This part holds the front bearings of a 24,000 rpm router spindle and closes its motor. Measure from the body's front face and the shaft axis.

- **Body:** aluminium, 90 mm wide; bore 78.5 mm H7, 9 mm deep; M5 threads at ±38 mm across, ±23.5 mm up. Keep its corner air ducts open: they lie over 31 mm above and below the axis and over 44 mm out from it. The winding starts 11 mm inside.
- **Bearings:** two, 25 × 47 × 12 mm, 8 mm apart, starting 1 mm inside the face. Outer rings may be touched down to 42 mm diameter. The shaft behind them is 30 mm.
- **Cap:** 70 mm diameter, 7 mm thick, underside 35 mm out, six M4 screws on a 58 mm circle. Its 46.9 mm spigot reaches 4 mm further in and holds the outer rings.

The cutter pushes 300 N sideways, 110.5 mm out, and 200 N rearward. Expect 40 K of warming and fine dust. Tool run-out may be 0.01 mm. Yearly need: 3,000.

An aluminium seat would outgrow the 47 mm steel rings by 47 × 11e-6 × 40 = 0.02 mm and let them move. So this is forged C45, turned, milled and zinc plated. Bearing seat, shoulder, 78.5 mm spigot and flange face are ground true to one another, which keeps the shaft true to the body.

The bearing shoulder faces forward, so the 200 N thrust presses the flange onto the body and does not pull on its screws. Behind it, a 31 mm lip clears the shaft by 0.5 mm and screens the bearings from the motor.

The 11 mm flange joins an 82 mm disc, which covers the bore, to side lugs only 60 mm high, which leave the ducts open. Sideways cutting gives 300 × 110.5 = 33 N·m. The far screws, 64.5 mm from the disc's edge, take about 260 N each, little for M5.

The nose is 77 mm in diameter and passes the screws' counterbores with 1.4 mm to spare. Its recess takes the cap flush.

The model, in OpenSCAD:

```openscad
// Front housing.

$fn = 192;
eps = 0.01;

LENGTH = 166;
MOUTH_BORE = 78.5;
CLEAR_M5 = 5.5;  // ISO 273 clearance hole
FLANGE_W = 89;
FLANGE_H = 60;
FLANGE_T = 11;
FLANGE_R = 6;
FLANGE_D = 82;
FLANGE_PITCH = [76, 47];
FLANGE_CBORE = [9.5, 5.5];  // diameter, depth
NOSE_D = 77;
NOSE_L = 42;
SPIGOT_L = 8;  // the spigot is k5, a transition fit in the body
FRONT_OD = 47;
FRONT_Y = 165;
CAP_D = 70;
CAP_T = 7;
CAP_CIRCLE = 58;
CAP_SCREWS = 6;
CAP_DEPTH = 12;
CAP_NIP = 0.04;  // the cap's spigot is ground to suit, so that it bears on the outer ring before the cap seats
RING_LAND = 42;
CAP_Y = LENGTH + NOSE_L - CAP_T;
FRONT_STEP_D = 30;
LIP_GAP = 0.5;
FRONT_LIP_D = FRONT_STEP_D + 2 * LIP_GAP;
RELIEF_W = 2;

SHOULDER = FRONT_Y - LENGTH;
CAP_SEAT = CAP_Y - LENGTH - CAP_NIP;

// Outlines as [diameter, z] points
HOUSING_SPIGOT = [[MOUTH_BORE - 1, -SPIGOT_L], [MOUTH_BORE, 1 - SPIGOT_L], [MOUTH_BORE, 0]];
HOUSING_NOSE = [[NOSE_D, FLANGE_T], [NOSE_D, NOSE_L - 1.5], [NOSE_D - 3, NOSE_L]];
HOUSING_BORE = [
    [CAP_D + 0.4, NOSE_L + eps], [CAP_D + 0.4, CAP_SEAT],
    [FRONT_OD + 1, CAP_SEAT], [FRONT_OD, CAP_SEAT - 1], [FRONT_OD, SHOULDER],
    [RING_LAND, SHOULDER], [RING_LAND, SHOULDER - 1],
    [FRONT_LIP_D, SHOULDER - 1], [FRONT_LIP_D, -SPIGOT_L - eps]
];
HOUSING_RELIEF_D = FRONT_OD + 0.6;

// A solid of revolution about Z from [diameter, z] points.
module turned(outline) {
    rotate_extrude()
        polygon([for (p = outline) [p[0] / 2, p[1]]]);
}

// A disc that shuts the motor chamber and two lugs that leave the ducts open.
module flange_outline(width, height, radius, disc) {
    offset(r = -9) offset(delta = 9) {
        offset(r = radius)
            square([width - 2 * radius, height - 2 * radius], center = true);
        circle(d = disc);
    }
}

module counterbore_hole() {
    translate([0, 0, -eps])
        cylinder(d = CLEAR_M5, h = FLANGE_T + 2 * eps);
    translate([0, 0, FLANGE_T - FLANGE_CBORE[1]])
        cylinder(d = FLANGE_CBORE[0], h = FLANGE_CBORE[1] + eps);
}

module housing() {
    difference() {
        union() {
            linear_extrude(FLANGE_T)
                flange_outline(FLANGE_W, FLANGE_H, FLANGE_R, FLANGE_D);
            turned(concat([[0, -SPIGOT_L]], HOUSING_SPIGOT, HOUSING_NOSE, [[0, NOSE_L]]));
        }

        for (sx = [-1, 1], sy = [-1, 1])
            translate([sx * FLANGE_PITCH[0] / 2, sy * FLANGE_PITCH[1] / 2, 0])
                counterbore_hole();

        turned(concat([[0, NOSE_L + eps]], HOUSING_BORE, [[0, -SPIGOT_L - eps]]));

        translate([0, 0, SHOULDER])
            cylinder(d = HOUSING_RELIEF_D, h = RELIEF_W);

        for (k = [0 : CAP_SCREWS - 1])
            rotate([0, 0, 360 * k / CAP_SCREWS])
                translate([CAP_CIRCLE / 2, 0, CAP_SEAT - CAP_DEPTH])
                    cylinder(r = 2, h = CAP_DEPTH + eps);
    }
}

housing();
```
